- Joins a mower's plastic cutting disc to the motor shaft, 3,000 rpm, in wet grass.
- Datum: the disc's upper face, on the shaft's axis; up is positive.
- Shaft: 8 mm, with one flat 3.2 mm from its axis, which runs up to 9; it ends at -3. An M4 screw in its end, with a washer of 12 x 1.6 mm, has to clamp the hub upward against a 12 mm sleeve whose end lies at 8.
- Disc: 3 mm thick, centre hole 15.2 mm, flat out to radius 23. Three M4 x 8 screws come up through it at radius 13.5.
- Above, a fixed nose ends at 9.
- Torque: 0.25 N m in use and 0.33 at peak, both ways, since the motor also brakes.
- 100,000 a year.

The hub must carry torque, centre the disc and pass on the shaft screw's clamp. For the last, its foot lies at -4, 1 mm beyond the shaft's end, so the washer presses on the hub and not on the shaft.

A flange 37 mm across and 5.5 mm thick bears on the disc and holds three M4 threads with 5 mm in engagement. Below it a 15 mm spigot centres the disc; above it a 16 mm boss reaches the sleeve.

Aluminium A380 is light and takes threads. The hub is die cast and its bore broached to the shaft's D shape, 8.04 mm with the flat at 3.23. At 0.33 N m the flat presses with about 206 N at a lever of 1.6 mm; over 11 mm of length the peak is 16 MPa, which aluminium bears easily. A blade jammed on a stone loads it harder, and is to be tested.

The part in FreeCAD (millimetres):

```python
"""Disc hub. The disc's upper face, the brief's datum, lies at z = 50; up is +z."""

import math
import FreeCAD as App
import Part
from FreeCAD import Vector

DISC_HUB_Z = 50
DISC_SCREW_R = 13.5
HUB_FOOT = 46
SHAFT_D = 8
SHAFT_FLAT = 3.2
HUB_TOP = 58


def circle_of(radius, count, start=0, x=0, y=0):
    angles = [math.radians(start + 360 * k / count) for k in range(count)]
    return [(x + radius * math.cos(a), y + radius * math.sin(a)) for a in angles]


def hole(x, y, start, end, d):
    return Part.makeCylinder(d / 2, end - start, Vector(x, y, start))


flat = Part.makeBox(4, 10, HUB_TOP - HUB_FOOT + 2, Vector(SHAFT_FLAT + 0.03, -5, HUB_FOOT - 1))

foot = Part.makeCone(7.3, 7.5, DISC_HUB_Z - HUB_FOOT, Vector(0, 0, HUB_FOOT))
flange = Part.makeCone(18.5, 18.3, 5.5, Vector(0, 0, DISC_HUB_Z))
collar = Part.makeCone(8, 7.8, HUB_TOP - DISC_HUB_Z - 5.5, Vector(0, 0, DISC_HUB_Z + 5.5))
hub = foot.multiFuse([flange, collar]).removeSplitter()

hub = hub.cut(hole(0, 0, HUB_FOOT - 1, HUB_TOP, SHAFT_D + 0.04).cut(flat))
for x, y in circle_of(DISC_SCREW_R, 3, 60):
    hub = hub.cut(hole(x, y, DISC_HUB_Z, HUB_TOP, 4))

result = hub.removeSplitter()
Part.show(result)
```
